A plastic screen housing is carried by an aluminium mast, whose top is cut on a slope. A plate must close the housing's rear and join it to the mast.

Datum: the middle of the housing's rear opening; u across, v up the slope.

- The opening is 183 x 153 mm, its corners cut off by about 12 mm. Posts with M3 threads stand at u = ±84, v = ±58, 2 mm below the rim; the plate should end flush.
- The mast's side walls, 2 mm thick, meet the plate at u = ±68 to ±70, from v = 28 down past the lower edge.
- The housing goes on with a camera already in it. Camera and cables need the plate open for u = ±45 below v = -25.
- People push on the housing with up to 220 N.
- The rear is in view.
- 300 a year.

The plate is 3 mm thick, because a push at the housing's top edge would leave a 2 mm plate bent. The posts leave only 2 mm to the rim, so the housing's designer is asked to set them 3 mm below it; the plate then ends flush. 5052 aluminium can be welded to the mast and painted with it. The plate is flat, laser-cut and tumbled.

It measures 182.2 x 152.2 mm, 0.4 mm clear of the housing all round. Four 3.4 mm holes meet the posts.

An opening 94 mm wide starts at v = -20 and runs out through the lower edge, so the camera and its cables pass as the housing goes on. Below v = -58 it widens to 132 mm. Even there the plate reaches 2 mm inside the mast's walls, so the weld has metal down to the plate's lower edge.

Above v = 28 the plate stands free. Only the ends of the mast's two side walls hold it there, so about 42 mm of its width works at each: 21 mm out to the plate's edge, and as much inward. If the two upper screws take half of the push, 55 N act on each, 30 mm above the mast. That gives 55 × 30 / 63 = 26 MPa, and 5052 softened by welding yields at about 90 MPa.

A push at the housing's top edge, v = 79, sets the plate's thickness. It puts 220 × (79 + 58) / 116 = 260 N on the upper screws, and 130 × 30 / 28 = 139 MPa would leave a 2 mm plate bent at the walls' ends. At 3 mm it is 130 × 30 / 63 = 62 MPa.

CAD program (FreeCAD, mm):

```python
"""Head back."""

import FreeCAD as App
import Part
from FreeCAD import Vector
from math import sqrt

SKIN = 2  # thickness of the mast's walls
BACK_T = 3  # at 2, a push at the housing's top edge would leave the plate bent
CLEAR = {3: 3.4, 4: 4.5, 6: 6.6, 8: 8.4}
MAST_W = 140
HEAD_W = 189
HEAD_H = 159
HEAD_WALL = 3
HEAD_CUT, HEAD_R = 14, 8  # its corners are cut off and blended
PANE_PLAY = 0.4
BACK_SCREWS = [(u, v) for u in (-84, 84) for v in (-58, 58)]
BACK_WAY, BACK_WAY_V, BACK_END_V = 94, -20, -58


def round_upright(solid, radius):
    return solid.makeFillet(radius, [e for e in solid.Edges if e.BoundBox.ZLength > 1])


def head_plate(thickness, inset=0):
    x, y = HEAD_W / 2 - inset, HEAD_H / 2 - inset
    c = HEAD_CUT - inset * (2 - sqrt(2))
    points = [
        (x, c - y), (x, y - c), (x - c, y), (c - x, y),
        (-x, y - c), (-x, c - y), (c - x, -y), (x - c, -y),
    ]
    outline = Part.makePolygon([Vector(u, v, 0) for u, v in points + points[:1]])
    plate = Part.Face(outline).extrude(Vector(0, 0, thickness))
    return round_upright(plate, HEAD_R - inset)


back = head_plate(BACK_T, HEAD_WALL + PANE_PLAY)

for width, v in ((BACK_WAY, BACK_WAY_V), (MAST_W - 4 * SKIN, BACK_END_V)):  # ways for the cables and the camera
    way = Part.makeBox(width, HEAD_H, BACK_T + 2, Vector(-width / 2, v - HEAD_H, -1))
    back = back.cut(round_upright(way, 6))

for u, v in BACK_SCREWS:
    back = back.cut(Part.makeCylinder(CLEAR[3] / 2, BACK_T + 2, Vector(u, v, -1)))

result = back
Part.show(result)
```
